- One sheet of a three-phase servo motor's stator. The 56 mm stack also forms the motor's outer wall. 5.6 million a year.
- Rotor inside: eight poles, 75 mm across, 0.5 mm gap at the pole centres, up to 4,000 rpm, about 0.88 mWb a pole. Its sheets should waste little metal.
- Each tooth takes a coil of 52 turns, wire 1.09 over the enamel, laid by a needle 2.2 wide.
- From the axis: four M5 tie screws on a 128 circle, from 28.5°; one 4 mm spring pin on a 126 circle at 35°.
- An O-ring bears on each end of the stack, between 116 and 120.4 across.
- Body within 130 square; four bolt heads, 16 across, pass on a 145 circle at 45°.
- Sheets may vary slightly in thickness across the strip.

Eight poles go well with twelve teeth, each with its own short coil. The field then turns over 267 times a second at top speed, and I take 0.5 mm M400-50A, stamped.

The 76 mm bore leaves a disc large enough for a 75 mm rotor sheet. Teeth are 10.5 mm wide: even if one took a whole pole's flux, 0.88 mWb / (10.5 × 56 mm) is 1.5 T. The slot mouths are 3 mm, so the needle has 0.4 mm each side.

Outside, four flats 64.3 mm from the axis alternate with shallow valleys that clear the bolt heads. In the valleys 7.4 mm of iron remains behind the slot, for 1.1 T.

The tie and pin holes sit in the lobes. Their inner edges are at radius 61 or more, outside the O-ring's 60.2. There are four pin holes for the one pin, so sheets can be turned by 90° as they are stacked and thickness errors even out.

The model, in CadQuery:

```python
"""Stator lamination."""

import math
import cadquery as cq

FRAME = 130
FLAT = 71
VALLEY_SLOPE = 23
VALLEY_RADIUS = 18
LOBE_RADIUS = 3
TIE_CIRCLE, TIE_ANGLE = 128, 28.5
TIE_HOLE = 5.5
NOOK_CIRCLE = 126
NOOK_ANGLE = 35
PIN_D = 4
SHEET = 0.5
CORE_INSET = 0.7
TEETH, BORE_D, TOOTH_W, TOOTH_FROM, TOOTH_TO = 12, 76, 10.5, 40.5, 54.8
SLOT_MOUTH, SHOE_TIP, SLOT_RADIUS, SLOT_BOTTOM = 3, 1.2, 0.8, 56
HALF_PITCH = 180 / TEETH


def tan(degrees):
    return math.tan(math.radians(degrees))


def polar(radius, degrees):
    return radius * math.cos(math.radians(degrees)), radius * math.sin(math.radians(degrees))


def pattern(circle, start, count=4):
    return [polar(circle / 2, start + 360 * k / count) for k in range(count)]


TIE_SPOTS = pattern(TIE_CIRCLE, TIE_ANGLE)
PIN_SPOTS = pattern(NOOK_CIRCLE, NOOK_ANGLE)  # the sheets are turned as they are stacked, so each has four holes for the one pin


def body_corners(inset):
    """The twelve corners (x, y, radius) of the body's outline."""
    half = FRAME / 2 - inset
    flat = FLAT / 2 - inset * tan(45 - VALLEY_SLOPE / 2)
    valley = (flat + half * tan(VALLEY_SLOPE)) / (1 + tan(VALLEY_SLOPE))
    lobe = max(LOBE_RADIUS - inset, 1)
    quarter = [(half, flat, lobe), (valley, valley, VALLEY_RADIUS + inset), (flat, half, lobe)]
    return [(*turned(x, y, 90 * k), r) for k in range(4) for x, y, r in quarter]


def turned(x, y, degrees):
    c, s = polar(1, degrees)
    return x * c - y * s, x * s + y * c


def plate(corners):
    """A sheet from corners (x, y) or (x, y, fillet), counter-clockwise."""
    body = cq.Workplane("XY").polyline([c[:2] for c in corners]).close().extrude(SHEET)
    for x, y, radius in [c for c in corners if len(c) == 3]:
        body = body.edges(cq.selectors.NearestToPointSelector((x, y, SHEET / 2))).fillet(radius)
    return body


def slot_side():
    """One flank of the slot that lies along x: the shoe's tip, the tooth's two ends, the corner of the slot's bottom."""
    root, top = (turned(u, -TOOTH_W / 2, HALF_PITCH) for u in (TOOTH_FROM, TOOTH_TO))
    cos, sin = polar(1, HALF_PITCH)
    return (BORE_D / 2 + SHOE_TIP, SLOT_MOUTH / 2), root, top, (SLOT_BOTTOM, (TOOTH_TO - SLOT_BOTTOM * cos) / sin)


def slot_corners():
    tip, root, top, bottom = slot_side()
    flank = [(BORE_D / 2 - 2, SLOT_MOUTH / 2), (*tip, 0.3), (*root, SLOT_RADIUS), (*top, SLOT_RADIUS), (*bottom, SLOT_RADIUS)]
    return [(c[0], -c[1], *c[2:]) for c in flank] + flank[::-1]


lamination = (
    plate(body_corners(CORE_INSET))
    .faces(">Z")
    .workplane(origin=(0, 0, SHEET))
    .hole(BORE_D)
    .pushPoints(TIE_SPOTS)
    .hole(TIE_HOLE)
    .pushPoints(PIN_SPOTS)
    .hole(PIN_D)
)

slot = plate(slot_corners())
for k in range(TEETH):
    lamination = lamination.cut(slot.rotate((0, 0, 0), (0, 0, 1), HALF_PITCH + 360 * k / TEETH))

result = lamination
```
